Three power devices and a thermostat on a circuit board shed 20 W in all and need a cooler that also holds them upright. Air is at up to 40 °C, and the cooler must stay below 90 °C. A fan draws air along y.

The datum is the board's top, at the devices' mounting face and at mid-length. The M3 device screws are all at z 19 mm, at y -35, -5, 25 and 44. The device bodies span y -46 to 49 and z 4.3 to 25.2. Allow for 10 mm screws through bodies 3.5 to 5.3 mm thick, pads included, with a 0.5 mm washer.

Their soldered legs pass the board 1.75 to 2.8 mm in front of the face, so keep metal at least 3 mm above the board there. Two M3 screws come up through the board 12 mm behind the face, at y ±18.

There is room for 40 mm behind the face, 85 mm of height and 110 mm of length. We need 2,000 a year.

Every fin can run along the air stream, so the sink is a constant section: extruded 6063, sawn to 100 mm, drilled and tapped. That length covers the row of devices.

A 6 mm spine carries the devices. It starts 4 mm above the board, clear of the soldered legs but still behind all but the lowest 0.5 mm of the devices. A foot 16 mm wide and 6 mm thick, set back from the face, takes the two board screws.

Six fins, 21 mm deep and 2.4 mm thick, stand at 10 mm pitch. The 7.6 mm gaps are over a third of the depth, which keeps the extrusion die's tongues strong. The fins' sides give 6 x 2 x 21 x 100 = 25,200 mm². Staying under 90 °C takes 20/(0.0252 x 50) = 16 W/m²K, a modest figure for moving air, to be confirmed by test.

The device holes go right through the spine and come out between two fins. The thickest device still leaves its screw 4.2 mm of thread.

The part in CadQuery (millimetres):

```python
"""Heat sink."""

import cadquery as cq

M3 = 3
SINK_X, SINK_Y, SINK_L = -52, 102, 100
SPINE, SPINE_Z, FOOT_W, FOOT_H, FOOT_X = 6, 4, 16, 6, -12
FINS, FIN_T, FIN_L, FIN_PITCH = 6, 2.4, 21, 10
SINK_SCREWS = [(SINK_X + FOOT_X, SINK_Y + s * 18) for s in (-1, 1)]
RECTIFIER_Y = 67
FET_YS = (97, 127)
THERMOSTAT_Y = 146
DEVICE_Z = 19
DEVICE_YS = (RECTIFIER_Y, *FET_YS, THERMOSTAT_Y)
UP = (True, True, False)

# the spine stands clear of the devices' soldered legs
sink = cq.Workplane("XY", origin=(-SPINE / 2, 0, SPINE_Z)).box(
    SPINE, SINK_L, FINS * FIN_PITCH + FIN_T, centered=UP
)
for k in range(FINS):
    fin = cq.Workplane(
        "XY", origin=(-(SPINE + FIN_L) / 2, 0, SPINE_Z + FIN_PITCH * (k + 1))
    ).box(SPINE + FIN_L, SINK_L, FIN_T, centered=UP)
    sink = sink.union(fin)
foot = cq.Workplane("XY", origin=(FOOT_X, 0, 0)).box(FOOT_W, SINK_L, FOOT_H, centered=UP)
sink = sink.union(foot).edges("|Y").fillet(0.8)

foot_holes = (
    cq.Workplane("XY")
    .pushPoints([(FOOT_X, y - SINK_Y) for _, y in SINK_SCREWS])
    .circle(M3 / 2)
    .extrude(FOOT_H)
)
device_holes = (
    cq.Workplane("YZ")
    .pushPoints([(y - SINK_Y, DEVICE_Z) for y in DEVICE_YS])
    .circle(M3 / 2)
    .extrude(-SPINE)
)

result = sink.cut(foot_holes).cut(device_holes)
```
